- Mounts a 37 mm gear motor behind the plastic wall of a mixer's tower.
- Datum: the motor's shaft, on the gearbox's face; x runs up.
- Gearbox: centre at x = 7. Six M3 threads on a 31 mm circle about that centre, the first straight above it. Screws may enter them by 3 mm at most. A boss 12 across and 6 high surrounds the shaft.
- Wall: ABS, 3 mm thick, with 3.4 mm holes at (22.5, 0) and (7, ±15.5), and a 12.3 mm hole around the shaft for the boss. M3 x 8 screws come from the far side, each on a 0.8 flat washer and a 0.8 lock washer.
- It lies between gearbox and wall, so no head may stand proud.
- Holds 165 g of motor sticking out 55 mm, and 0.35 N m of torque, or 1.2 N m should its current limit fail.
- Indoors; 3,000 a year.

Could the motor be screwed straight to the wall? Washers and wall take 4.6 mm, so an M3 x 8 would enter the gearbox by 3.4, too deep, and an M3 x 6 by only 1.4. A steel plate separates the two joints.

It is a 4 mm disc, 46 across, centred on the gearbox. Four countersunk M3 x 6 screws hold the motor. Their heads lie 0.6 below the surface, so 2.6 mm enters the gearbox. The wall's three screws reach 3.4 mm into tapped holes and stay inside the plate. The seven holes share the 31 mm circle. A 12.3 hole clears the boss, which goes on into the wall and centres the motor there.

The outline is laser cut from S235. The small holes are drilled, since they are tapped or countersunk, and zinc keeps rust off.

The model, in FreeCAD:

```python
"""Motor plate. z = 0 lies on the gearbox, the origin on its shaft"""

import math
import FreeCAD as App
import Part
from FreeCAD import Vector

M3 = 3
M3_CLEAR = 3.4
MOTOR_OFF = 7
MOTOR_BOSS = 12
MOTOR_RING = 31
BOSS_HOLE = MOTOR_BOSS + 0.3
PLATE_D, PLATE_T = 46, 4
SUNK_HEAD, SINK = 6.7, 0.6  # the screws stay inside the 3 mm that the gearbox allows


def on_ring(*angles):
    return [(MOTOR_OFF + MOTOR_RING / 2 * math.cos(math.radians(a)), MOTOR_RING / 2 * math.sin(math.radians(a))) for a in angles]


MOTOR_SCREWS, PLATE_SCREWS = on_ring(60, 120, 240, 300), on_ring(0, 90, 270)

plate = Part.makeCylinder(PLATE_D / 2, PLATE_T, Vector(MOTOR_OFF, 0, 0))
plate = plate.cut(Part.makeCylinder(BOSS_HOLE / 2, PLATE_T))
for x, y in PLATE_SCREWS:
    plate = plate.cut(Part.makeCylinder(M3 / 2, PLATE_T, Vector(x, y, 0)))

sink_r = SUNK_HEAD / 2 + SINK
sink_depth = sink_r - M3_CLEAR / 2  # 90 degree countersink
for x, y in MOTOR_SCREWS:
    plate = plate.cut(Part.makeCylinder(M3_CLEAR / 2, PLATE_T, Vector(x, y, 0)))
    plate = plate.cut(Part.makeCone(M3_CLEAR / 2, sink_r, sink_depth, Vector(x, y, PLATE_T - sink_depth)))

result = plate
Part.show(result)
```
